- Stores U clips and leads them sideways into a closing head, crown up. At least 120 must stand under a follower.
- Datum: head's left face x = 0; underside of the clip's crown as it enters, z = 0. The rail stands to the left.
- Clips: 8.6 mm between the legs, legs 14.3 mm deep, 3 mm thick along the stack.
- The head has a slot 9 mm wide, 22 mm high below z = 0 and 7.5 mm deep.
- Two M6 bolts with 12 mm spacers hold it at (-125, 89) and (-148, 139). A fork 8.5 mm wide steadies its back edge at x = -237, z = 260 to 265.
- A sliding weight, 60 mm long, feeds by gravity. Its 6 mm cross pin, 11.5 mm behind the clip edge at mid-length, must keep it captive.
- A cylinder stands to the right of x = -38 above z = 74.
- Top limit z = 900. Washed daily; 150 a year.

The clips hang on the edge of a flat rail, so one laser-cut sheet can be the whole magazine. I use 8 mm 304, which leaves 0.3 mm to each clip leg, and polish its edge so that they slide.

The upright leans 25° from vertical, away from the cylinder. The clips then turn through 65° instead of 90°, on a 55 mm radius with their legs on the outside, where they spread instead of jamming. A 20 mm straight follows, and a nose 7.1 mm long enters the head's slot.

A slot 8 mm wide, from 30 to 530 mm up the straight, holds the weight's pin. With the weight at its top, about 500 mm of clips fit below it, some 166. The upright goes on about 310 mm above the slot.

The M6 threads sit 26 mm behind the edge, so the spacers clear the clip legs by 5.7 mm. The back edge swells to 52 mm to reach the fork.

The part in CadQuery (millimetres):

```python
"""Clip rail, drawn flat: its x is the brief's x, its y the brief's z, and the sheet's middle lies at z = 0.

RAIL_Z, RAIL_TOP, HEAD_TOP, BARREL_Z, BARREL_TOP and STAY_Z are heights above the table top, which lies RAIL_Z below the brief's z = 0.
"""

from math import cos, radians, sin
import cadquery as cq

SIDE_T = 7.5
HEAD_TOP = 290
CAP_T = 25
BARREL_L = 106
BARREL_Z = HEAD_TOP + CAP_T
BARREL_TOP = BARREL_Z + BARREL_L
RAIL_T, RAIL_W, RAIL_Z, RAIL_RUN, RAIL_R, RAIL_LEAN, RAIL_NOSE_H, RAIL_TOP = 8, 30, 186, 20, 55, 25, 22, 980
RAIL_BELLY_W, RAIL_TIP_W, RAIL_NOSE_L = 52, 25, SIDE_T - 0.4
STAY_T = 5
STAY_Z = BARREL_TOP + CAP_T
TRACK_IN = 12
TRACK_W = 8
TRACK_ENDS = (30, 530)


def polar(centre, length, angle):
    return (centre[0] + length * cos(radians(angle)), centre[1] + length * sin(radians(angle)))


RAIL_CENTRE = (-RAIL_RUN, RAIL_R)
RAIL_FOOT = polar(RAIL_CENTRE, RAIL_R, 180 + RAIL_LEAN)
RAIL_L = (RAIL_TOP - RAIL_Z - RAIL_FOOT[1]) / cos(radians(RAIL_LEAN))


def on_rail(up, inside=0):
    """A point of the upright, in the rail's own plane."""
    return polar(polar(RAIL_FOOT, up, 90 + RAIL_LEAN), inside, 180 + RAIL_LEAN)


RAIL_SCREWS = [on_rail(up, RAIL_W - 4) for up in (75, 130)]
RAIL_BELLY = on_rail((STAY_Z + STAY_T - RAIL_Z - on_rail(0, RAIL_BELLY_W)[1]) / cos(radians(RAIL_LEAN)), RAIL_BELLY_W)  # widest where the fork (the stay) holds it

rail = (
    cq.Workplane("XY")
    .moveTo(-RAIL_RUN, -RAIL_W)
    .lineTo(0, -RAIL_W)
    .lineTo(0, -RAIL_NOSE_H)
    .lineTo(RAIL_NOSE_L, -RAIL_NOSE_H)
    .lineTo(RAIL_NOSE_L, 0)
    .lineTo(-RAIL_RUN, 0)
    .radiusArc(RAIL_FOOT, RAIL_R)
    .lineTo(*on_rail(RAIL_L))
    .lineTo(*on_rail(RAIL_L, RAIL_TIP_W))
    .lineTo(*RAIL_BELLY)
    .lineTo(*on_rail(0, RAIL_W))
    .radiusArc((-RAIL_RUN, -RAIL_W), -RAIL_R - RAIL_W)
    .close()
    .extrude(RAIL_T / 2, both=True)
)

# the tip's two corners and the belly
rail = rail.edges("|Z").filter(lambda edge: edge.Center().y > RAIL_FOOT[1] + 1).fillet(10)

rail = (
    rail.pushPoints([on_rail(sum(TRACK_ENDS) / 2, TRACK_IN)])
    .slot2D(TRACK_ENDS[1] - TRACK_ENDS[0] + TRACK_W, TRACK_W, 90 + RAIL_LEAN)
    .cutBlind(RAIL_T, both=True)
    .pushPoints(RAIL_SCREWS)
    .circle(6 / 2)
    .cutBlind(RAIL_T, both=True)
)

result = rail
```
